- This piece frames the right flank of a pool-cleaning robot, and ties the upper rail, which carries the lifting handle, to the hull.
- Coordinates: x from the mid-plane, y along travel from the centre, z from the floor.
- Rail: four screws come from inside along x at (y, z) = (−117, 235), (−20, 274.5), (130, 276), (160, 276). Their seats lie at x 147 to 148.
- Hull: two screws from inside at (169, 164) and (169, 178), on a tab whose outer face is at x 153.5.
- Hull's rim, to stay above: a line through (−149, 201.5), (86, 122), (160, 136.5), and level from there on.
- A separate flank panel fills the field inside the frame and can be cut to suit.
- Inside, a bulkhead lies on the flank panel's shelf, with its underside at z 208 and its edge at x 147. The bezel continues that shelf across its two ends.
- An end panel closes the handle end between the pillars, out to x 153.3.
- Load: 147 N upward, from rail to hull. That is half of a 250 N lift, plus what its overhang past the hull's screws adds.
- Nothing may stand out past x 169.
- Pool water, sun and knocks; 30,000 a year.

The lift enters at the four upper screws and leaves at the two lower ones: 147 / 2 = 74 N of shear on each. That suits thread-forming screws in plastic, so the bezel needs no metal.

It is an injection-moulded arch in ASA, which keeps its surface in the sun. A visible band 12 mm wide runs over the top of the flank and down both ends. At the handle end it becomes a pillar that reaches the hull's tab. The lower side stays open, because the hull's rim closes it.

Walls are 3 mm. Bosses of 7.6 mm run inward from the outer wall to the given seats, with cored 2.9 mm holes. All screws come from inside, so none shows on the flank. The lower edge keeps 0.3 mm off the hull's rim. The window has 1° of draft toward the inside, so the part leaves a two-part mould along x.

The part in build123d (millimetres):

```python
"""Right bezel."""

from functools import cache
from math import atan2, copysign, cos, radians, tan
from build123d import *

WALL = 3.5  # the rail's, under the screws' heads
THIN = 3  # the bezel's, and the bulkhead's thickness
DRAFT = 0.6
GAP = 0.3  # between neighbouring covers
PILOT = 2.9
BOSS = 7.6
RIM_LINE = ((-220, 225.5), (86, 122), (160, 136.5), (260, 136.5))
TAB_X = 153.5
PILLAR_SCREWS = ((169, 164), (169, 178))
DECK_SEAT_Z = 211
BULKHEAD_Z, BULKHEAD_HALF, LEDGE_T, LEDGE_X = DECK_SEAT_Z - THIN, 147, 2.6, 143
SEAM = ((-149, 178, 20), (-109, 268, 45), (15, 287, 500), (110, 282, 300), (181, 282, 14), (180, 250, 200), (162, 90, 15), (-140, 90, 15))
RAIL_RISE, RAIL_INNER_X, RAIL_OUTER_X, RAIL_INNER_R, RAIL_OUTER_R, RAIL_DATUM_Z = 13, 143.5, 167.4, 5, 13.5, 220
RAIL_END_Z = 266
BEZEL_WIDTH, BEZEL_BACK_X, PILLAR_BACK_Y = 12, 148.3, 176
BEZEL_SCREWS = ((-117, 235), (-20, 274.5), (130, 276), (160, 276))
FLANK_X = 166.3


def plane(axis, at=0):
    """The plane across an axis. Its coordinates are (y, z), (x, z) or (x, y)."""
    return {"x": Plane.YZ.offset(at), "y": Plane.XZ.offset(-at), "z": Plane.XY.offset(at)}[axis]


def outline(corners, inset=0, on=Plane.XY):
    """A closed outline through corners (u, v) or (u, v, radius), moved inward by inset."""
    spots = [Vector(*c[:2]) for c in corners]
    ring = list(zip(spots[-1:] + spots, spots, spots[1:] + spots[:1], corners))
    hand = copysign(1, sum(p.cross(q).Z for _, p, q, _ in ring))
    bends = []
    for before, p, after, corner in ring:
        a, b = (p - before).normalized(), (after - p).normalized()
        turn = atan2(a.cross(b).Z, a.dot(b))
        p += Vector(-a.Y - b.Y, a.X + b.X) * (hand * inset / (1 + a.dot(b)))
        r = max(corner[2] - inset * copysign(1, turn * hand), 0.4) if corner[2:] and corner[2] else 0
        run = r * tan(abs(turn) / 2)
        bends.append([p - a * run, p + (b - a).normalized() * r * (1 / cos(turn / 2) - 1), p + b * run] if r else [p])
    bends = [[on.from_local_coords(p) for p in bend] for bend in bends]
    edges = []
    for bend, following in zip(bends, bends[1:] + bends[:1]):
        edges += [Edge.make_three_point_arc(*bend)] if len(bend) > 1 else []
        edges.append(Edge.make_line(bend[-1], following[0]))
    return Wire(edges)


def rect(u0, u1, v0, v1, r=0):
    return ((u0, v0, r), (u1, v0, r), (u1, v1, r), (u0, v1, r))


def prism(corners, axis, start, end, inset=0):
    on = plane(axis, start)
    return Solid.extrude(Face(outline(corners, inset, on)), plane(axis, end).origin - on.origin)


def stepped(corners, axis, *levels):
    """A straight loft of one outline through levels (place, inset)."""
    return Solid.make_loft([outline(corners, inset, plane(axis, at)) for at, inset in levels], ruled=True)


def lean(length, draft=DRAFT):
    return abs(length) * tan(radians(draft))


def tapered(corners, axis, start, end, inset=0, draft=DRAFT):
    """An extrusion with draft, which narrows from start to end."""
    return stepped(corners, axis, (start, inset), (end, inset + lean(end - start, draft)))


def rod(axis, u, v, start, end, d, draft=0):
    """A boss or hole along an axis; with draft it narrows from start to end."""
    on = plane(axis, start)
    way = plane(axis, end).origin - on.origin
    foot = Plane(on.from_local_coords((u, v)), z_dir=way)
    if draft:
        return Solid.make_cone(d / 2, d / 2 - lean(way.length, draft), way.length, foot)
    return Solid.make_cylinder(d / 2, way.length, foot)


def pilot(axis, u, v, mouth, floor):
    """The cored hole for a thread-forming screw."""
    return rod(axis, u, v, mouth, floor, PILOT, DRAFT)


def box(x0, x1, y0, y1, z0, z1):
    return Solid.make_box(abs(x1 - x0), abs(y1 - y0), abs(z1 - z0), Plane((min(x0, x1), min(y0, y1), min(z0, z1))))


def above(line, lift=0):
    """All that lies over a line of the side view."""
    return prism((*((y, z + lift) for y, z in line), (line[-1][0], 600), (line[0][0], 600)), "x", -260, 260)


def rail_x(z, inner=False):
    shift = (z - RAIL_DATUM_Z) * tan(radians(DRAFT))
    return RAIL_INNER_X + shift if inner else RAIL_OUTER_X - shift


@cache
def rail_skin(t):
    """The right rail with its pillar, t inside the outer form."""
    leaning = lambda inner, far: prism(((rail_x(60, inner) + (t if inner else -t), 60), (rail_x(320, inner) + (t if inner else -t), 320), (far, 320), (far, 60)), "y", -300, 300)
    with BuildPart() as rail:
        add(prism(SEAM, "x", RAIL_INNER_X - 0.5 + t, 180, t - RAIL_RISE))
        add(leaning(False, 200), mode=Mode.SUBTRACT)
        for k, radius in ((-1, RAIL_OUTER_R), (0, RAIL_INNER_R)):
            fillet(rail.faces().filter_by(GeomType.PLANE).sort_by(Axis.X)[k].edges(), radius - t)
        add(leaning(True, 100), mode=Mode.SUBTRACT)
    return rail.part.solid()


def window(inset, start=175, end=135):
    """The opening in the bezel, drawn toward the inside with draft."""
    return tapered(SEAM, "x", start, end, inset - lean(175 - FLANK_X), draft=1)


def ledge(start, end):
    """The flank panel's shelf for the bulkhead, continued across the bezel's ends; drawn from x = start to end."""
    top = BULKHEAD_Z + lean(start - BULKHEAD_HALF)
    return tapered(rect(-200, 250, top - LEDGE_T, top), "x", start, end)


back = TAB_X + 0.1
with BuildPart() as bezel:
    add(rail_skin(0))
    add(rail_skin(THIN) - [window(BEZEL_WIDTH - THIN), ledge(RAIL_OUTER_X, LEDGE_X)], mode=Mode.SUBTRACT)
    add(prism(SEAM, "x", BEZEL_BACK_X, 200, GAP) + box(back, 200, 150, 250, 100, RAIL_END_Z - GAP), mode=Mode.INTERSECT)
    add([window(BEZEL_WIDTH), box(100, back, -200, 250, 0, 205), box(100, back, PILLAR_BACK_Y, 250, 0, 300)], mode=Mode.SUBTRACT)
    seats = [(y, z, rail_x(z, True) + WALL + 0.05) for y, z in BEZEL_SCREWS] + [(y, z, TAB_X) for y, z in PILLAR_SCREWS]
    add([rod("x", y, z, rail_x(z) - 1.5, x, BOSS, DRAFT) for y, z, x in seats])
    add([pilot("x", y, z, x, rail_x(z) - 2.2) for y, z, x in seats], mode=Mode.SUBTRACT)
    add(above(RIM_LINE, GAP), mode=Mode.INTERSECT)

result = bezel.part
```
